Behind a hatch in a rotary table's motor box lie the terminals and the motor's plugs. The hatch is screwed to a wall too thin to hold threads, so a part behind the wall must take the screws.

- Wall: flat 2 mm stainless 304, with a 116 × 170 mm opening whose centre is the datum.
- Hatch: a 142 × 196 mm plate on a 1 mm gasket. Its ten M5 screws stand on a 129 × 183 mm rectangle, three across and four down.
- Room behind the wall: 73 mm to the front and 74 mm to the rear of the datum, 102 mm below it and 104 mm above. A socket panel stands 7 mm behind the wall.
- The opening must stay clear for hands and tools.
- Flood coolant runs down the outside. The hatch is opened for service through the table's life.
- 200 are made a year.

Repeated opening calls for a full thread, and the gasket for a wall that doesn't bow between screws. A 5 mm plate gives M5 six turns and backs the 2 mm wall all round. It still stands 2 mm clear of the socket panel.

The frame is laser-cut from stainless 304, welded behind the wall of the same steel, tapped, and passivated with the box. Cut as one closed ring, it has no joints to line up.

- The outline is 142 × 196 mm, the hatch's own, so the gasket has solid metal behind its whole width.
- The window matches the wall's 116 × 170 mm opening and takes nothing from the access.
- That leaves bars 13 mm wide. The screws run down their middle, with 4 mm of steel on each side of the thread.
- The screws are 61 to 65 mm apart, which spreads their pressure along the gasket.

CAD program (OpenSCAD, mm):

```openscad
// Hatch frame.

$fn = 96;

WINDOW_R = 4;
FRAME_T = 5;
FRAME_W = 13;
HATCH_W = 142;
HATCH_H = 196;
SCREW_D = 5;

eps = 0.01;

// A centred rectangle with all its corners rounded.
module outline(w, h, radius) {
    offset(r = radius)
        square([w - 2 * radius, h - 2 * radius], center = true);
}

module round_the_rim(w, h, inset, across, down) {
    for (i = [0 : across], j = [0 : down])
        if (i == 0 || i == across || j == 0 || j == down)
            translate([
                (w - 2 * inset) * (i / across - 1 / 2),
                (h - 2 * inset) * (j / down - 1 / 2),
                0
            ])
                children();
}

difference() {
    linear_extrude(height = FRAME_T)
        outline(HATCH_W, HATCH_H, WINDOW_R);

    // window
    translate([0, 0, -eps])
        linear_extrude(height = FRAME_T + 2 * eps)
            outline(HATCH_W - 2 * FRAME_W, HATCH_H - 2 * FRAME_W, WINDOW_R);

    // screws
    round_the_rim(HATCH_W, HATCH_H, FRAME_W / 2, 2, 3)
        translate([0, 0, -eps])
            cylinder(d = SCREW_D, h = FRAME_T + 2 * eps);
}
```
